Two long steel tubes form the backbone of a saw table's top frame. Cross-members must hold them parallel and make them work together.

- Long tubes: 80 × 80 mm, side by side, 460 mm between centre lines.
- Boards lie across the top of both tubes, so nothing may stand above them.
- Six cross-members are spread along 2,700 mm. Two of them meet the rear tube where a tipping jack acts and carry up to 37 kN along their length, as push or pull. The jack's pin lies 85 mm below the tubes' centre lines, so this force also bends them.
- The table is soaked daily and is tipped almost upright.
- Yearly quantity: 120.

The gap between the tubes is 460 - 80 = 380 mm, so each cross-member is a 380 mm length of 80 × 80 × 4 hollow section in S235. It is sawn square and welded all round. As it is as high as its neighbours, its top lies flush under the boards, and the weld reaches over the height of their sides, which helps to hold the two tubes against twisting.

The 4 mm wall is enough. The section has about 1,170 mm², so 37 kN makes 32 MPa. Acting 85 mm off centre, the same force also bends the piece with up to 3.1 kN m, which on a section modulus of 27.8 cm³ adds 113 MPa. Together that is 145 MPa, against the 235 MPa at which S235 yields, and at this length buckling is no concern. Using the same piece in all six places saves sorting.

Welding closes both ends. A 7 mm hole in the middle of the underside lets hot gas out while the last seam is made, and later drains any water that gets in. It is in the floor, away from the wet boards.

The model, in OpenSCAD:

```openscad
// Noggin.

$fn = 96;

DRAIN_D = 7;
TOP_TUBE = [80, 80, 4];
SPINE_Y = 230;

eps = 0.01;

section = TOP_TUBE;
length = 2 * SPINE_Y - TOP_TUBE[0];

module rounded_rect(wide, high, r) {
    offset(r = r)
        square([wide - 2 * r, high - 2 * r], center = true);
}

// A length of EN 10219 hollow section along x.
module box_tube(section, length) {
    wide = section[0];
    high = section[1];
    wall = section[2];
    rotate([90, 0, 90])
        linear_extrude(height = length, center = true)
            difference() {
                rounded_rect(wide, high, 2 * wall);
                rounded_rect(wide - 2 * wall, high - 2 * wall, wall);
            }
}

difference() {
    box_tube(section, length);
    // Drain through the bottom wall
    translate([0, 0, -section[1] / 2 - eps])
        cylinder(d = DRAIN_D, h = section[2] + 2 * eps);
}
```
